- Holds one urethane bumper at an end of a robot head's sideways travel.
- Datum: the bumper's seating point along the beam is x = 0, with the part's room on the side away from the head.
- It sits on the inside of a beam's 5 mm rear wall, whose outside is open to tools until the belt motors go on. At each outer end a motor's plate then lies flat on the wall over this part's place, so nothing may stand out there. The trench there is 26 mm wide.
- Height above the beam's underside: the flanges of a belt's pulleys reach up to 57, the moving carriage passes at 77. The bumper's axis is at 67.
- Bumper: 12 across, 18 long, M4 stud 6 long. Its axis should stand 8 from the wall, in line with the part that strikes it.
- Load: 10.6 kg at 600 mm/s, or 1.9 J, with a peak of about 800 N along the beam.
- Each machine has two heads with two ends each, so 600 a year.

A plain block does this: 28 × 16 × 16 mm, milled from 6061 and anodised. Centred at height 67, its 16 mm leaves 2 mm to the pulley flanges and 2 mm to the carriage. The same 16 mm puts the bumper's thread in the middle of the end face, 8 mm from the wall.

Two M4 threads in the wall face stand 13 and 23 mm from the bumper end. The first is far enough back to miss the tip of the bumper's blind hole. Countersunk screws through the wall reach 7 mm into the block. Their heads lie flush, so the motor plates fit over them; the two outer blocks go in before the motors, and a motor must come off to change one.

The blow tries to tip the block about its far end with 800 × 8 = 6,400 N mm. The nearer screw, with 15 mm of lever, then takes about 380 N, which is small for an M4. The block has no handed features, so it fits all four places.

CAD program (CadQuery, mm):

```python
"""X stop. Lies on the beam's rear wall, at z = 0, with its bumper at x = 0."""

import cadquery as cq

PITCH = {3: 0.5, 4: 0.7, 5: 0.8, 8: 1.25, 12: 1}  # ISO metric; M12 is fine
DRILL_POINT = 0.3  # of the diameter
BUMPER_STUD = 6
X_STOP_SIZE = (28, 16, 16)
X_STOP_SCREWS = (13, 23)


def tapped(m, depth):
    """A blind tapped hole from the origin along +z, as a solid to cut."""
    d = m - PITCH[m]
    drilled = depth + 2 * PITCH[m]
    return (
        cq.Workplane("XZ")
        .polyline([
            (0, 0),
            (m / 2, 0),
            (m / 2, depth),
            (d / 2, depth),
            (d / 2, drilled),
            (0, drilled + DRILL_POINT * d),
        ])
        .close()
        .revolve(360, (0, 0), (0, 1))
    )


length, w, h = X_STOP_SIZE
part = cq.Workplane("XY").box(length, w, h, centered=(False, True, False))
part = part.cut(
    tapped(4, BUMPER_STUD + 1.1).rotate((0, 0, 0), (0, 1, 0), 90).translate((0, 0, h / 2))
)
for x in X_STOP_SCREWS:
    part = part.cut(tapped(4, 8.5).translate((x, 0, 0)))

result = part
```
